An energy chain needs a seat beside a slide. Measure out from the slide's side face, up from its underside, and forward from the chain's fixed end bracket.

- The side face has two M5 threads, 12 up: one level with the bracket's middle, one 130 forward.
- The chain is 66 wide. Its centreline is 55 out and its underside 32 up. The bracket is 40 long, held by M4 screws from above at 26 and 84 out.
- From there the chain runs forward. Its straight lower run ends at most 162 forward, and must not hang.
- The carriage under the slide sticks out 5 mm at the sides, with its top at height 0. Stay above it.

Chain and cables weigh about 1 kg. The slide itself moves at 250 mm/s in a hall with weld fume. One per machine, 40 a year.

An angle does the whole job: one leg against the slide, the other under the chain. It is 3 mm DC01, laser-cut and folded once, then zinc plated.

The flat leg reaches 91 mm out, 3 mm past the chain's edge, with its top at 32 mm. It starts 20 mm behind the bracket's middle, flush with the bracket's end, and runs 165 mm forward. The straight run therefore lies on metal in every position.

The upright leg ends 2 mm above the carriage. Two 5.5 mm holes take the M5 screws, whose heads stay reachable from the side below the tray.

The sheet is 3 mm for the threads, not for the load: M4 is tapped straight into it and gets four turns. With 10 N at 55 mm, the bend sees only about 2 MPa.

CAD program (build123d, mm):

```python
"""Chain tray. The origin is in the middle of the slide's width, at its underside, level with the bracket's middle.

The slide's side face is x = -75; out is -x, forward is -y and up is +z.
"""

import itertools
from build123d import *

RIGHT = (1, 0, 0)
LEFT = (-1, 0, 0)
BACK = (0, 1, 0)
UP = (0, 0, 1)
DOWN = (0, 0, -1)
CUT = Mode.SUBTRACT
CLEAR = {3: 3.4, 4: 4.5, 5: 5.5, 6: 6.6, 8: 9, 10: 11, 12: 13.5}  # ISO 273, medium


def both(value):
    return (-value, value)


def grid(*axes):
    """Every point made of the given x, y and z values."""
    return list(itertools.product(*([v] if isinstance(v, (int, float)) else v for v in axes)))


def seen(place, points):
    """A pattern of one piece in the coordinates of the piece that carries it."""
    return [tuple((place * Pos(*p)).position) for p in points]


SHEET, BEND_R = 1.5, 1.5
BED_TOP = 804
LONG_STROKE = 300
SLIDE_W = 150
SLIDE_H = 100
STACK_Y = 1300
RISER_H = 160
COLUMN_Y = 29
COLUMN_T = 20
Z_MIDDLE = 291
X_AT = Location(Plane((0, STACK_Y, BED_TOP + RISER_H), x_dir=LEFT, z_dir=UP))
Y_AT = X_AT * Pos(0, 0, SLIDE_H) * Rot(0, 0, 90)
COLUMN_AT = Pos(0, STACK_Y, BED_TOP + RISER_H + 2 * SLIDE_H)
BRACKET_AT = COLUMN_AT * Pos(0, COLUMN_Y - SLIDE_H, Z_MIDDLE + LONG_STROKE / 2)
PLATE_T = 15
LOOM_Y = 1455
CHAIN_W = 66
CHAIN_H = 28
CHAIN_END_L = 40
CHAIN_SCREWS = grid(0, both(29), CHAIN_H)
CHAIN_X, CHAIN_SHEET, CHAIN_TRAY_Z, CHAIN_SHELF_Z = 130, 3, 32, 102
CHAIN_TRAY_AT, CHAIN_TRAY_SCREWS = Pos(Y_AT.position), grid(-SLIDE_W / 2, (-130, 0), 12)
CHAIN_PLATE_X = (53, CHAIN_X + CHAIN_W / 2 + 3)
SHELF_AT, TIE_PLATE_AT, FIXED_PLATE_AT = [Pos(0, COLUMN_Y + COLUMN_T, z) * Rot(0, turn, 0) for z, turn in ((62, 180), (450, 180), (Z_MIDDLE + 40, 0))]
MOVING_PLATE_AT = Pos(0, -PLATE_T, 40) * Rot(180, 0, 0)
ON_CHAIN_PLATE = Location(Plane((CHAIN_X, CHAIN_SHEET, 0), x_dir=DOWN, z_dir=BACK))
CHAIN_ENDS = {  # fixed, moving: they face each other at mid-stroke
    "x": [Location(Plane((0, LOOM_Y, z), x_dir=RIGHT, z_dir=way)) for z, way in ((BED_TOP, UP), (Y_AT.position.Z, DOWN))],
    "y": [at * Pos(-CHAIN_X, 0, z) * Rot(0, 0, -90) for at, z in ((CHAIN_TRAY_AT, CHAIN_TRAY_Z), (COLUMN_AT, CHAIN_SHELF_Z))],
    "z": [COLUMN_AT * FIXED_PLATE_AT * ON_CHAIN_PLATE, BRACKET_AT * MOVING_PLATE_AT * ON_CHAIN_PLATE * Rot(0, 0, 180)]}


def facing(point, way):
    return Location(Plane(point, z_dir=way))


def raised(sketch, axis, ends, mode=Mode.ADD):
    """Extrudes a sketch, drawn in the two other coordinates, between two values along the axis."""
    plane, way = {"x": (Plane.YZ, RIGHT), "y": (Plane.XZ, BACK), "z": (Plane.XY, UP)}[axis]
    extrude(Pos(Vector(way) * min(ends)) * (plane * sketch), max(ends) - min(ends), dir=way, mode=mode)


def boss(points, way, diameter, length, mode=Mode.ADD):
    with Locations(*[facing(p, way) for p in points]):
        Cylinder(diameter / 2, length, align=(Align.CENTER, Align.CENTER, Align.MIN), mode=mode)


def holes(points, way, diameter, depth):
    boss(points, way, diameter, depth, CUT)


def folded(axis, path, ends, thickness=SHEET, radius=BEND_R):
    """Bent sheet. The path is one of its faces, with sharp corners; the metal lies to its left."""
    corners = [Vector(*p) for p in path]
    ways = [(b - a).normalized() for a, b in zip(corners, corners[1:])]
    normals = [Vector(-w.Y, w.X) for w in ways]
    mitres = [(a + b) / (1 + a.dot(b)) for a, b in zip(normals[:1] + normals, normals + normals[-1:])]
    others = [p + m * thickness for p, m in zip(corners, mitres)]
    with BuildSketch() as section:
        Polygon(*corners, *reversed(others), align=None)
        for k in range(1, len(corners) - 1):
            outer, inner = (corners[k], others[k]) if ways[k - 1].cross(ways[k]).Z > 0 else (others[k], corners[k])
            fillet(section.vertices().sort_by_distance(inner)[0], radius)
            fillet(section.vertices().sort_by_distance(outer)[0], radius + thickness)
    raised(section.sketch, axis, ends)


side = -SLIDE_W / 2
with BuildPart() as part:
    folded("y", [(side, 2), (side, CHAIN_TRAY_Z), (-CHAIN_PLATE_X[1], CHAIN_TRAY_Z)], (-165, CHAIN_END_L / 2), CHAIN_SHEET, CHAIN_SHEET)
    holes(CHAIN_TRAY_SCREWS, LEFT, CLEAR[5], CHAIN_SHEET)
    holes(seen(CHAIN_TRAY_AT.inverse() * CHAIN_ENDS["y"][0], CHAIN_SCREWS), DOWN, 4, CHAIN_H + CHAIN_SHEET)

result = part.part
```
